- Job: bottom flange of a box girder under a rail cart's deck.
- Datum: the girder's middle and this flange's top face.
- Two webs stand on it, 200 over their outer faces, and are welded from outside. The deck's middle plane is 494 above the datum.
- Wheel-seat posts, 20 thick, butt against its ends at ±1,268.
- Wheels 400 over the flange and 100 wide turn at ±1,400, 85 above the datum, and reach in past the posts. They are put in from below, past this flange.
- M20 nuts, 30 across flats, sit on the posts' inboard faces, 130 to each side and 45 below the datum; a socket must reach them.
- Girder bending 54 kN m at the middle; 64.3 kN up at each wheel.
- People work beside its long edges.
- 240 a year.

Tension from the girder's bending is about 54/0.504 = 107 kN. I make the flange 250 x 20 mm in S235, which gives 21 MPa, and leaves a 25 mm ledge outside each web for the fillet weld. The 20 mm also matches the posts that it is welded to.

The wheel's rim comes in to 1,219 mm at this height, so each end has a notch 70 mm deep and 140 wide. That leaves 21 mm ahead of the wheel and 20 on each side, once it is in place. On its way up from below, the wheel passes this flange with its full radius of 200 mm, which comes in to 1,200; the notch ends at 1,198, so only 2 mm is left. The notch can't be shallower, and the wheel is held a few millimetres outward as it passes. The corners are cut off by 25 mm, for more room round the nuts. Only 60 mm of width is left at the very end, but the moment there is 64.3 x 0.132 = 8.5 kN m, or 14 MPa. One laser cut makes the whole outline. The long edges are ground 0.5 mm for hands and paint.

The model, in build123d:

```python
"""Girder sole. The origin is the middle of its underside, 20 below the brief's datum; z points up."""

from build123d import *

WHEELBASE = 2800
AXLE_X = WHEELBASE / 2
EDGE_BREAK = 0.5  # ground on the free edges of plates too large or too thin to tumble, for the hand and the paint
GIRDER_W = 200
SOLE_W, SOLE_T, SOLE_NOTCH = 250, 20, 70
SOLE_SNIPE = (SOLE_W - GIRDER_W) / 2  # room for the washer and the socket at the lower housing nuts
SEAT_T = 20
WINDOW_W = 140
PAD_T = 11
PAD_SHIM_T = 1
PACKING = PAD_T + PAD_SHIM_T
CENTRE_H = 100
POST_X = AXLE_X - CENTRE_H - PACKING
SOLE_X = POST_X - SEAT_T
CUT = Mode.SUBTRACT


def rims(plate):
    """The edges of both faces of a flat plate."""
    levels = plate.edges().group_by(Axis.Z)
    return levels[0] + levels[-1]


with BuildPart() as sole:
    with BuildSketch() as flat:
        Rectangle(2 * SOLE_X, SOLE_W)
        chamfer(flat.vertices(), SOLE_SNIPE)
        with Locations((-SOLE_X, 0), (SOLE_X, 0)):
            RectangleRounded(2 * SOLE_NOTCH, WINDOW_W, 15, mode=CUT)  # clears the wheel
    extrude(amount=SOLE_T)
    chamfer(rims(sole).filter_by_position(Axis.X, -SOLE_X + 1, SOLE_X - 1), EDGE_BREAK)

result = sole.part
```
